This plate closes the top of the frame that holds six drone arms; a second plate lies 36 mm below. From its centre, arms leave at 30°, 90° and every 60° on. Each has a clamp block from radius 78 to 126 mm, held by four M3 screws at radii 86 and 118, 19 mm either side of the arm's axis; two 5.5 mm screw heads stand 3 mm above it at radius 102, also 19 mm either side. M3 pillars stand at (±58, ±105.5) and (±118, 0), and a deck takes six M3 screws from above on radius 73, at 0° and every 60°. Hands must reach plugs in the middle, and drivers must reach 7 mm heads below at (±40, ±94.25), (±76, ±94.25) and (±58, ±72.25), and smaller ones at (±102, ±16). A canopy is screwed against the outer faces of the four side pillars, at y = ±110.5, and at these pillars the plate must not stand out past those faces; between them it reaches further out, over the arms' clamps. Peak thrust bends each arm by 68 N m at its clamp. We need 1,000 a year.

The two plates work as a pair: 68 N m over 39 mm between their middles is 1.75 kN in the plane of each. Six such forces press the plate like a ring. Its weakest radial cut, through a driver hole, keeps about 145 mm², so the mean stress is near 12 MPa. A 3 mm sheet of 6061-T6 is enough, and it also swallows the 3 mm screw heads in 6 mm holes.

Laser cutting suits a flat part with this many holes and needs no tool. The twelve-sided opening, 127.5 mm across flats, lets hands in and still leaves about 7 mm beside the deck's nut holes. These are drilled to 4.2 mm afterwards, since self-clinching nuts need a true seat. The driver holes are 7.5 mm, to pass the 7 mm heads. The outline, 256 x 254 mm, runs 5 mm outside the centres of the side pillars' holes. Anodising protects it.

The model, in CadQuery:

```python
"""Upper plate."""

import math
import cadquery as cq

ARM_Z = 516  # height of the arms' axes, and of the seam between the shells
ARM_ANGLES = [30 + 60 * k for k in range(6)]
M3_CLEAR = 3.4
CLINCH_HOLE = 4.2  # for self-clinching nuts M3
SHELL_BOSSES = [(sx * 102, sy * 16) for sx in (1, -1) for sy in (1, -1)]
PLATE_T = 3
CORE_H = 36
PLATE_PLAN = [(128, 22), (123, 41), (97, 86), (72, 110.5), (42, 110.5), (27, 127)]
ACCESS_R = 66
DECK_SCREW_R = 73
SADDLE_BOLTS = [(r, y) for r in (86, 118) for y in (19, -19)]
JAW_SCREWS = [(102, y) for y in (19, -19)]
POST_X = 58
POST_Y = 105.5
END_POST_X = 118
KEY_HOLE_D = 7.5  # in the upper plate, over the screws of the leg sockets and the lower shell
LEG_X = 58
SKID_Y = 300
SKID_Z = 15
LEG_LEAN = 23
FLANGE_SCREWS = [(18, -2), (-18, -2), (0, -24)]
CORE_Z0 = ARM_Z - CORE_H / 2
LEG_TOP_Z = CORE_Z0 - PLATE_T
LEG_TOP_S = (LEG_TOP_Z - SKID_Z) / math.cos(math.radians(LEG_LEAN))
LEG_TOP_Y = SKID_Y - LEG_TOP_S * math.sin(math.radians(LEG_LEAN))
QUARTERS = [(1, 1), (-1, 1), (-1, -1), (1, -1)]


def polar(r, degrees):
    return r * math.cos(math.radians(degrees)), r * math.sin(math.radians(degrees))


def turned(point, degrees):
    c, s = polar(1, degrees)
    return point[0] * c - point[1] * s, point[0] * s + point[1] * c


def both_sides(half):
    """A closed outline from its +y half, which runs from +x to -x."""
    return half + [(x, -y) for x, y in reversed(half) if y]


def all_quarters(quarter):
    return both_sides(quarter + [(-x, y) for x, y in reversed(quarter) if x])


def on_flanges(points):
    """Places on a leg socket's flange, for all four legs."""
    return [(sx * LEG_X + x, sy * (LEG_TOP_Y + y)) for sx, sy in QUARTERS for x, y in points]


def arm_pattern(points):
    return [turned(p, a) for a in ARM_ANGLES for p in points]


def ring(r, count, start=0):
    return [polar(r, start + 360 * k / count) for k in range(count)]


def mirrored(x, y):
    return [(sx * x, sy * y) for sx, sy in QUARTERS]


POSTS = mirrored(POST_X, POST_Y) + [(END_POST_X, 0), (-END_POST_X, 0)]
FLANGE_HOLES = on_flanges(FLANGE_SCREWS)
DECK_NUTS = ring(DECK_SCREW_R, 6)

drilled_through = True

access = (
    cq.Workplane("XY")
    .polyline(ring(ACCESS_R, 12, 15)).close()
    .extrude(PLATE_T)
    .edges("|Z").fillet(8)
)

plate = (
    cq.Workplane("XY")
    .polyline(all_quarters(PLATE_PLAN)).close()
    .extrude(PLATE_T)
    .edges("|Z").fillet(4)
    .cut(access)
    .faces(">Z").workplane(origin=(0, 0, PLATE_T)).tag("top")
    .pushPoints(arm_pattern(SADDLE_BOLTS) + POSTS).hole(M3_CLEAR)
    .workplaneFromTagged("top")
    .pushPoints(arm_pattern(JAW_SCREWS)).hole(6)
    .workplaneFromTagged("top")
    .pushPoints(FLANGE_HOLES + SHELL_BOSSES).hole(KEY_HOLE_D)
)
if drilled_through:
    plate = plate.workplaneFromTagged("top").pushPoints(DECK_NUTS).hole(CLINCH_HOLE)

result = plate
```
